This body holds a gimbal's two sprung phone jaws on the roll motor; 100,000 a year, outdoors. Datum: roll axis at the motor housing's front face, z backward, y along the phone's width, mm.
- Rotor: 19 land at z -1.5, three M1.6 holes on radius 7.6 starting at -y, clocking hole 2 opposite. In the middle the shaft's head, 7.6 x 0.7, stands proud of the land; the cable for sensor board and coil comes through it.
- Housing: bore radius 17.35; 15 degree stop lug at 22 degrees from x in mid-travel, inner radius 15.8, from z 1.7 back. Travel 330 degrees; keep out dust.
- Jaws: each on two 2 mm rods, 46.5 long, of which 6 is pressed into the jaw, heads 4 x 1, springs 3 diameter, up to 5.6 N each. Rods at z -6.2; each jaw closes on y ±21.4 and opens 21.5.
- Sensor board: 15.6 x 28.2 x 0.8, back at z -6.8, screws (4.6, -11.2), (-4.6, 11.2).
- Cover plate 1.4 thick, front at z -13.5, with a 20 x 27 x 2.3 coil behind it.
- Phone: 250 g, 17 ahead of the rotor.

The phone bends the rotor's seat with only 2.45 N x 17 mm = 42 N mm, so ABS is enough. The body is moulded and parted at its front rim.

With a jaw shut, its rods reach almost across the body. Rods in line would collide, so one pair stands at x ±16.7 and the other at ±11.5. That leaves 1 mm between the 4.2 mm channels for the heads. All channels are open to the front: the core forms them in one straight draw, and jaws, rods and springs are laid in together. The 2 mm end walls take the springs' force, and a step in each channel stops the rod's head at full opening.

At the back a lip of 17.05 mm radius enters the housing's bore with 0.3 mm clearance, against dust. It carries the 14.6 degree stop lug. Four bosses near the ends hold the plate, and two posts hold the sensor board clear of the coil.

The part in build123d (millimetres):

```python
"""Clamp body."""

import math
from functools import cache
from build123d import *

OPEN = 126                              # from folded to open
KNEE = 15                               # bend of the lower arm
SKEW = 17                               # tilt and roll axes are 90 - SKEW apart
PAN_RANGE, TILT_RANGE, ROLL_RANGE = 310, 345, 330
PAN_STOP, TILT_STOP, ROLL_STOP = [(360 - span) / 2 - 0.4 for span in (PAN_RANGE, TILT_RANGE, ROLL_RANGE)]      # angle of each stop lug
R = 18.8                                # handle and all three drums
GAP = 1                                 # running gap of each motor
LIP_IN, LIP_OUT, LIP_DEEP = 15.8, 17.05, 1.3
FLOOR = 1.5
DRAFT, RIB_DRAFT = 0.6, 0.9
SOFT_R = 0.7                            # of edges that the hand meets
PILOT_SMALL = 1.25
SHAFT_HEAD_D = 7.6
MOTOR_H = 12.7
LAND_D = 19
SCREW_R = 7.6
SCREW_HOLE = 2
REGISTER, REGISTER_PLAY = 0.5, 0.15     # recess that centres a base or a bell
CLOCK_D, CLOCK_X = 2, -SCREW_R          # hole in the bell for the peg of its floor
ROLL_MOTOR_Z = 11.2
CLAMP_HALF, CLAMP_END, CLAMP_WAIST, CLAMP_FRONT, CLAMP_BACK, CLAMP_CROWN = 21.4, 20.9, 21.65, -13.5, -1.3, 89
CLAMP_WALL, PLATE_HALF, PLATE_T, PLATE_BOSS = 2, 19.5, 1.4, -10.5
PLATE_SCREWS = [(x, y) for y in (16.8, -16.8) for x in (5.7, -5.7)]
ROD_D, ROD_Z, ROD_UPPER, ROD_LOWER = 2, -6.2, 16.7, 11.5
ROD_L, ROD_GRIP, ROD_HEAD_D, ROD_HEAD_H = 46.5, 6, 4, 1
JAW_TRAVEL = 21.5
SPRING_D = 3
IMU_Z, IMU_T, IMU_SCREWS = -7.6, 0.8, [(-4.6, 11.2), (4.6, -11.2)]
ADD, CUT, KEEP = Mode.ADD, Mode.SUBTRACT, Mode.INTERSECT


def sin(degrees):
    return math.sin(math.radians(degrees))


def cos(degrees):
    return math.cos(math.radians(degrees))


def tan(degrees):
    return math.tan(math.radians(degrees))


def point(frame, *xyz):
    return (frame * Pos(*xyz)).position


def way(frame, *xyz):
    return point(frame, *xyz) - frame.position


RISE = OPEN - 90 - KNEE
LEAN = math.degrees(math.asin(sin(RISE) / cos(SKEW)))


def outline(*corners):
    """A face through corners: (x, y), (x, y, radius) where it is rounded, or (x, y, "arc") for a point that an arc passes."""
    edges, spots = [], [Vector(c[0], c[1]) for c in corners]
    for k, corner in enumerate(corners):
        after = (k + 1) % len(corners)
        if corner[2:] == ("arc",):
            edges.append(Edge.make_three_point_arc(spots[k - 1], spots[k], spots[after]))
        elif corners[after][2:] != ("arc",):
            edges.append(Edge.make_line(spots[k], spots[after]))
    face = Face(Wire(edges))
    for corner, spot in zip(corners, spots):
        if corner[2:] not in ((), ("arc",)):
            face = face.fillet_2d(corner[2], [face.vertices().sort_by_distance(spot)[0]])
    return face if face.normal_at().Z > 0 else -face


def oblong(x0, x1, y0, y1, radius=None):
    rounding = (radius,) if radius else ()
    return outline(*[(x, y, *rounding) for x, y in ((x0, y0), (x1, y0), (x1, y1), (x0, y1))])


def stadium(half, y0, y1):
    a, b = y0 + half, y1 - half
    return outline((half, a), (half, b), (0, y1, "arc"), (-half, b), (-half, a), (0, y0, "arc"))


def sector(r0, r1, middle, angle):
    at = lambda r, share: (r * cos(middle + share * angle), r * sin(middle + share * angle))
    return outline(at(r0, -0.5), at(r1, -0.5), (*at(r1, 0), "arc"), at(r1, 0.5), at(r0, 0.5), (*at(r0, 0), "arc"))


def up(z, x=0, y=0):
    return Pos(x, y, z)


def down(z, x=0, y=0):
    return Pos(x, y, z) * Rot(180, 0, 0)


def rearward(y, x=0, z=0):
    """A sketch plane at y that faces -y, with its x along x and its y along z."""
    return Pos(x, y, z) * Rot(90, 0, 0)


def forward(y, x=0, z=0):
    """The same facing +y."""
    return rearward(y, x, z) * Rot(0, 180, 0)


def pad(sketch, place, depth, draft=0, mode=ADD):
    """Extrudes a sketch from its place; it narrows by the draft."""
    return extrude(place * sketch, depth, dir=way(place, 0, 0, 1), taper=draft, mode=mode)


def pocket(sketch, place, depth, draft=0):
    return pad(sketch, place, depth, draft, CUT)


def turned(corners, place=Pos(), mode=ADD):
    """Revolves an outline of radii and heights about the z of its place."""
    return revolve(place * rearward(0) * outline(*corners), Axis(place.position, way(place, 0, 0, 1)), mode=mode)


def post(d, place, depth, draft=DRAFT, mode=ADD):
    return turned([(0, 0), (d / 2, 0), (d / 2 - depth * tan(draft), depth), (0, depth)], place, mode)


def hole(d, place, depth, draft=0):
    return post(d, place, depth, draft, CUT)


def three(place, radius=SCREW_R):
    return [place * Rot(0, 0, angle) * Pos(radius, 0, 0) for angle in (0, 120, 240)]


def arc_lug(r0, r1, middle, angle, place, height):
    """A drafted stop that stands on a ring."""
    less = height * tan(RIB_DRAFT)
    loft([place * sector(r0, r1, middle, angle), place * up(height) * sector(r0 + less, r1 - less, middle, angle - 2 * math.degrees(less / r0))], ruled=True)


def motor_seat(place, pilot_d, centre_d, flare=0):
    """Register, centre hole and three screw holes for a base or a bell whose face lies at place; z points into the floor."""
    hole(pilot_d + REGISTER_PLAY, place * down(0), REGISTER + 0.2, -max(8, flare))
    for spot, d in ((place, centre_d), *[(spot, SCREW_HOLE) for spot in three(place)]):
        hole(d, spot * down(FLOOR), FLOOR, -flare)


def bell_seat(place, flare=0):
    """A tapered peg finds the bell's fourth hole while the shaft is held by its nut."""
    motor_seat(place, LAND_D, SHAFT_HEAD_D + 0.6, flare)
    post(CLOCK_D - 0.1, place * down(0, CLOCK_X), 1.2, SKEW + 1)


def clamp_plan():
    return outline((CLAMP_END, -CLAMP_HALF), (CLAMP_WAIST, 0, "arc"), (CLAMP_END, CLAMP_HALF), (-CLAMP_END, CLAMP_HALF),
                   (-CLAMP_WAIST, 0, "arc"), (-CLAMP_END, -CLAMP_HALF))


CROWN_AXIS = Pos(0, 0, CLAMP_BACK - CLAMP_CROWN) * Rot(-90, 0, 0) * Rot(0, 0, 90)


@cache
def clamp_form():
    with BuildPart() as form:
        pad(clamp_plan(), up(CLAMP_FRONT), 14, DRAFT)
        post(2 * CLAMP_CROWN, CROWN_AXIS * up(-30), 60, 0, KEEP)
        fillet(form.edges().filter_by(lambda edge: abs((edge @ 0.5).X) > CLAMP_END + 0.3 and (edge @ 0.5).Z > ROD_Z), SOFT_R)
        turned([(0, -5), (R + 1.4, -5), (R - 0.4, -GAP), (0, -GAP)], Rot(0, 0, 90))
    return form.part


ROD_TAIL = CLAMP_HALF + ROD_GRIP - ROD_L                                      # with the jaw shut
RODS = [(side * x, turn) for x, turn in ((ROD_UPPER, 0), (ROD_LOWER, 180)) for side in (1, -1)]


def rod_slot(r):
    return outline((r + 0.1, CLAMP_FRONT - 1), (r, ROD_Z), (0, ROD_Z + r, "arc"), (-r, ROD_Z), (-r - 0.1, CLAMP_FRONT - 1))


@cache
def make_clamp_body():
    seat, inside, bell = CLAMP_FRONT + PLATE_T, CLAMP_HALF - CLAMP_WALL, ROLL_MOTOR_Z - MOTOR_H
    with BuildPart() as part:
        add(clamp_form())
        turned([(LIP_IN, -GAP), (LIP_OUT, -GAP), (LIP_OUT - 0.04, LIP_DEEP), (LIP_IN + 0.02, LIP_DEEP)])
        arc_lug(LIP_IN + 0.04, LIP_OUT - 0.06, LEAN + 180, ROLL_STOP, up(LIP_DEEP), 2.4)  # end stop
        pad(stadium(0.6, R, CLAMP_WAIST - 0.2), up(-4.4) * Rot(0, 0, -90), 1.4, 10)  # mark for folding
        # rooms for the face plate, the board and the four sprung rods
        pocket(oblong(-PLATE_HALF - 0.05, PLATE_HALF + 0.05, -25, 25), up(CLAMP_FRONT - 1), PLATE_T + 1)
        pocket(oblong(-18.95, 18.95, -inside - 0.05, inside + 0.05), up(seat - 1), ROD_Z - ROD_HEAD_D / 2 - seat + 1, DRAFT)
        pocket(oblong(-8.4, 8.4, -inside, inside, 1), up(seat), bell - FLOOR - seat, DRAFT)
        for x, turn in RODS:
            start = Rot(0, 0, turn) * forward(-inside, x)
            pocket(rod_slot(ROD_HEAD_D / 2 + 0.1), start, inside + ROD_TAIL + ROD_HEAD_H + JAW_TRAVEL)
            pocket(rod_slot(SPRING_D / 2 + 0.1), start, 2 * inside)
            pocket(rod_slot(ROD_D / 2 + 0.1), start, 45)
        for x, y in PLATE_SCREWS:
            pad(stadium(1.9, -1.9, 3.4), up(PLATE_BOSS, x, y) * Rot(0, 0, 0 if y > 0 else 180), bell - 1 - PLATE_BOSS, -RIB_DRAFT)
            hole(PILOT_SMALL, up(PLATE_BOSS, x, y), 6, DRAFT)
        for x, y in IMU_SCREWS:
            post(3.6, up(IMU_Z + IMU_T, x, y), bell - 1 - IMU_Z - IMU_T, -RIB_DRAFT)
            hole(PILOT_SMALL, up(IMU_Z + IMU_T, x, y), 4.75, DRAFT)
        bell_seat(down(bell) * Rot(0, 0, 90))
    return part.part


result = make_clamp_body()
```
